Each track motor of a pool robot sits in a sealed block inside the hull, while its gears lie outside the hull's wall. This part takes the torque across: 0.55 N m rated and 1.2 N m at a stall, both ways, at 108 rpm.

Distances run outward along the shaft from the robot's middle. The block's nose ends at 152 mm. The 8 mm shaft ends at 164.5 mm, with two flats 6 mm apart over its last 12 mm and an M4 thread in its end. The wall's hole is 14.5 mm wide. The mating gear has 28 teeth of module 2, 20 degrees, lies from 174.7 to 182.2 mm, and stands 42.2 mm off. All of it is wet, with some grit. Two go into each robot, 40,000 a year.

Fourteen teeth fit the 42.2 mm centre distance with 0.2 mm of play. They are moulded in acetal, which runs in water without grease, in one piece with a 14 mm hub that passes through the wall.

The hub starts 1 mm clear of the nose and grips 11.5 mm of the flats. At a stall they press with about 11 MPa on average. The seat has only 0.1 degrees of draft: it is 6.06 mm wide at the shaft's end and 6.1 mm at its mouth, and under load the acetal gives enough to take up these 0.02 mm a side, so the whole length bears. With the 0.6 degrees of the hub's outside the mouth would be 6.3 mm wide: the flats would bear first at the shaft's end, with far more than the average, and reversals could work the seat loose. The seat's core is polished lengthwise, so that the pinion still slides off it. An M4 screw goes in from the outside, and its head sinks into the hub, so the pinion can be changed without opening the sealed block.

The teeth run from 173.5 to 181 mm and overlap the mating gear by 6.3 mm. A stall puts 1.2 N m / 14 mm = 86 N on the pitch circle. At the tip of a tooth it is 77 N on a lever of 4.1 mm. With sharp corners the root would be only 2.8 mm thick, and the stress there about 39 MPa; the corners would raise this by half or more, close to the 65 MPa or so at which acetal yields. So they have a radius of 0.5 mm. It makes the root 3.0 mm thick where the stress is highest, and leaves a peak of about 33 MPa x 1.3 = 43 MPa. It also clears the mating teeth, which stay 0.7 mm off the root.

A ring-shaped groove in the outer face separates hub and rim. Without it the gear would be a thick lump that sinks as it cools and spoils the teeth.

The model, in CadQuery:

```python
"""Pinion. Its long hub reaches through the hull's wall to the motor's shaft.
z points outward; z = 0 is the inner end of the teeth, 173.5 mm from the robot's middle."""

import math
import cadquery as cq

THIN = 2.5
FINE = 0.6
MODULE = 2
PINION_TEETH = 14
GEAR_W = 7.5
ROOT_R = 0.5  # in the corners between the teeth, against the notch stress at a stall
PINION_X0, PINION_HUB_D, PINION_HUB_X = 173.5, 14, 153
MOTOR_SHAFT = 8
SHAFT_FLAT = 3
FLAT_L = 12
SEAT_DRAFT = 0.1  # so little that the shaft's flats bear over the whole seat


def sin(degrees):
    return math.sin(math.radians(degrees))


def cos(degrees):
    return math.cos(math.radians(degrees))


def tan(degrees):
    return math.tan(math.radians(degrees))


def polar(r, angle):
    return (r * cos(angle), r * sin(angle))


DRIVE_END = PINION_HUB_X + FLAT_L - 0.5


def turned(profile):
    """A profile (radius, height) revolved about z."""
    return cq.Workplane("XZ").polyline(profile).close().revolve(360, (0, 0, 0), (0, 1, 0))


def peg(d, z0, z1, draft=0):
    """A boss, pin or hole of diameter d at z0, which narrows toward z1 by its draft."""
    return turned([(0, z0), (d / 2, z0), (d / 2 - abs(z1 - z0) * tan(draft), z1), (0, z1)])


def ring(bore, outside, z0, z1, draft=1):
    """A collar with its bore and outside at z0, which thins toward z1."""
    lean = abs(z1 - z0) * tan(draft)
    return turned([(bore / 2, z0), (outside / 2, z0), (outside / 2 - lean, z1), (bore / 2 + lean, z1)])


def gear(teeth, width, backlash=0.3):
    """Involute teeth of 20 degrees, one of them on +x."""
    pitch = MODULE * teeth / 2
    base, root, tip = pitch * cos(20), pitch - 1.25 * MODULE, pitch + MODULE

    def involute(r):
        return math.degrees(math.sqrt(max(r * r / base / base - 1, 0)) - math.acos(min(base / r, 1)))

    def at(r, side, k):
        half = 90 / teeth - math.degrees(backlash / 4 / pitch) + involute(pitch) - involute(r)
        return polar(r, 360 * k / teeth + side * half)

    start = max(base, root + 0.3)
    middle = (start + tip) / 2
    outline = cq.Workplane("XY").moveTo(*at(start, -1, 0))
    for k in range(teeth):
        outline = (
            outline.threePointArc(at(middle, -1, k), at(tip, -1, k))
            .lineTo(*at(tip, 1, k))
            .threePointArc(at(middle, 1, k), at(start, 1, k))
            # down to the root and up the next tooth
            .lineTo(*at(root, 1, k))
            .lineTo(*at(root, -1, k + 1))
            .lineTo(*at(start, -1, k + 1))
        )
    return (
        outline.close()
        .extrude(width)
        .edges("|Z")
        .filter(lambda e: math.hypot(e.Center().x, e.Center().y) < root + 0.1)
        .fillet(ROOT_R)
    )


def flatted(z0, z1, play=0, draft=0):
    """A motor shaft's end with its two flats, or its seat, which widens toward z0."""
    wider = (z1 - z0) * tan(draft)
    x0, x1 = SHAFT_FLAT + play + wider, SHAFT_FLAT + play
    flats = (
        cq.Workplane("XZ")
        .polyline([(-x0, z0), (x0, z0), (x1, z1), (-x1, z1)])
        .close()
        .extrude(9, both=True)
    )
    return peg(MOTOR_SHAFT + 2 * (play + wider), z0, z1, draft).intersect(flats)


end, seat = PINION_HUB_X - PINION_X0, DRIVE_END - PINION_X0
pinion = (
    gear(PINION_TEETH, GEAR_W)
    .cut(ring(13.6, 17.2, GEAR_W, THIN))
    .union(peg(PINION_HUB_D, 0, end, FINE))
    .cut(flatted(end, seat, 0.03, SEAT_DRAFT))
    .cut(peg(4.3, seat, seat + THIN))
    .cut(peg(8.6, seat + THIN, GEAR_W, -FINE))
)

result = pinion
```
